Payloads hang from a pair of parallel rails under a drone, and customers slide their own clamps along them. Design the rail.

Along the aircraft, from its centre, two clamps at −85 and +85 mm hold the rail to the frame. Others carry loads at −147, −122 and +160 mm. All are 10 mm wide with a 12.1 mm bore, and grip by closing on the rail.

In the worst case a 5 kg payload hangs at −170 mm from the two front clamps of both rails, in a landing at twice the weight: 49 N on each rail. Clamps must slide on from the ends. Use something cheap that stands rain. 300 a year.

The clamps' bore calls for a plain 12 mm outside, and sliding clamps rule out holes or flats along the way. Stock phenolic laminate tube gives that at low cost and doesn't rust. It is only sawn to length.

The rail bends most at the front face of the frame clamp, at −90 mm: 49 N × 80 mm = 3.9 N m. With a 10 mm bore the section modulus is 88 mm³, so the stress is 45 MPa against roughly 100. That is a factor of about two, and how the 1 mm wall bears the clamps' grip is to be tested.

At 327 mm it runs from −155 to +172 mm, so it stands 3 mm out of the front clamp and 7 mm out of the rear one.

The part in CadQuery (millimetres):

```python
"""Rail. It runs along z toward the tail; z = 0 is its front end, 155 mm ahead of the aircraft's centre."""

import cadquery as cq

RAIL_D = 12
RAIL_BORE = 10
RAIL_Y = (-155, 172)
d = RAIL_D
bore = RAIL_BORE
length = RAIL_Y[1] - RAIL_Y[0]

result = cq.Workplane("XY").circle(d / 2).circle(bore / 2).extrude(length)
```
